A pair of equal gears links the two rollers of a hand-cranked fruit crusher, so that they turn against each other at the same speed. The shafts are 72 mm apart, 19.95 mm in diameter, with a 6 mm cross hole 34 mm out from the bearing block's face. Each roller has six ridges that must run into the other's hollows, and a wrong assembly should be obvious. A jam puts 56 N·m through the mesh. Below, the vat's rim lies 43 mm from the axes. A cover plate 31.5 mm out from the block has 36 mm openings round the shafts, whose full diameter ends at 46 mm. Bearings have 0.3 mm of play. The gears are splashed, oiled by hand and seldom cleaned; 4,000 a year.

Eighteen teeth of module 4 give a 72 mm pitch circle and three teeth to each ridge. One tooth out is 20 degrees, and the ridges collide at once. The coarse tooth also tolerates the bearings' play. Over the tips it is 80 mm, 3 mm clear of the rim.

The tooth load is 56,000 / 36 = 1,556 N, and over a 24 mm face the root sees 1,556 / (24 x 4 x 0.308) = 53 MPa. Moulded acetal would be close to yield, so I use cast iron: cast blank, turned, hobbed, drilled and blackened.

A 30 mm hub carries on to 39 mm and passes through the cover's opening. It has the 6 mm cross hole, in line with a tooth gap, so that both gears take the same position on their shafts. Each side of the pin carries 56,000 / 20 = 2.8 kN. The bore is 20 mm.

CAD program (FreeCAD, mm):

```python
"""Gear.

z = 0 is the toothed end, 3 mm out from the bearing block's face; the hub points away from the block.
GEAR_X and PIN_X are measured from the middle of the machine, 180 mm inside that face.
"""

import FreeCAD as App
import Part
from FreeCAD import Vector
from math import atan, cos, degrees, hypot, radians, sin, sqrt

MODULE, TEETH, PRESSURE_ANGLE, BACKLASH = 4, 18, 20, 0.4  # an equal pair
GEAR_X, GEAR_W = 183, 24
HUB_D, HUB_L = 30, 39
PIN_D = 6
PIN_X = 214
BORE = 20


def gear_blank():
    """Involute teeth, with a tooth on the y axis and a gap on the x axis, in line with the pin and the roller's hollow."""
    pitch_r = MODULE * TEETH / 2
    base_r, tip_r, root_r = pitch_r * cos(radians(PRESSURE_ANGLE)), pitch_r + MODULE, pitch_r - 1.25 * MODULE

    def involute(r):
        roll = sqrt(max((r / base_r) ** 2 - 1, 0))
        return degrees(roll - atan(roll))

    def polar(r, angle):
        return Vector(-r * sin(radians(angle)), r * cos(radians(angle)), 0)

    def flank(r, side, tooth):
        half = 90 / TEETH - degrees(BACKLASH / 4 / pitch_r) + involute(pitch_r) - involute(r)
        return polar(r, tooth * 360 / TEETH + side * half)

    outline = []
    for tooth in range(TEETH):
        outline += [
            Part.LineSegment(flank(root_r, -1, tooth), flank(base_r, -1, tooth)),
            Part.Arc(flank(base_r, -1, tooth), flank(pitch_r, -1, tooth), flank(tip_r, -1, tooth)),
            Part.LineSegment(flank(tip_r, -1, tooth), flank(tip_r, 1, tooth)),
            Part.Arc(flank(tip_r, 1, tooth), flank(pitch_r, 1, tooth), flank(base_r, 1, tooth)),
            Part.LineSegment(flank(base_r, 1, tooth), flank(root_r, 1, tooth)),
            Part.Arc(
                flank(root_r, 1, tooth),
                polar(root_r, (tooth + 0.5) * 360 / TEETH),
                flank(root_r, -1, (tooth + 1) % TEETH),
            ),
        ]
    wire = Part.Wire([curve.toShape() for curve in outline])
    blank = Part.Face(wire).extrude(Vector(0, 0, GEAR_W))
    root_edges = [
        e
        for e in blank.Edges
        if e.BoundBox.ZLength > GEAR_W / 2 and hypot(e.CenterOfMass.x, e.CenterOfMass.y) < root_r + 0.01
    ]
    return blank.makeFillet(0.3 * MODULE, root_edges)


hub = Part.makeCylinder(HUB_D / 2, HUB_L)
bore = Part.makeCylinder(BORE / 2, HUB_L + 2, Vector(0, 0, -1))
pin_hole = Part.makeCylinder(PIN_D / 2, 2 * HUB_D, Vector(-HUB_D, 0, PIN_X - GEAR_X), Vector(1, 0, 0))

result = gear_blank().fuse(hub).cut(bore).cut(pin_hole).removeSplitter()
Part.show(result)
```
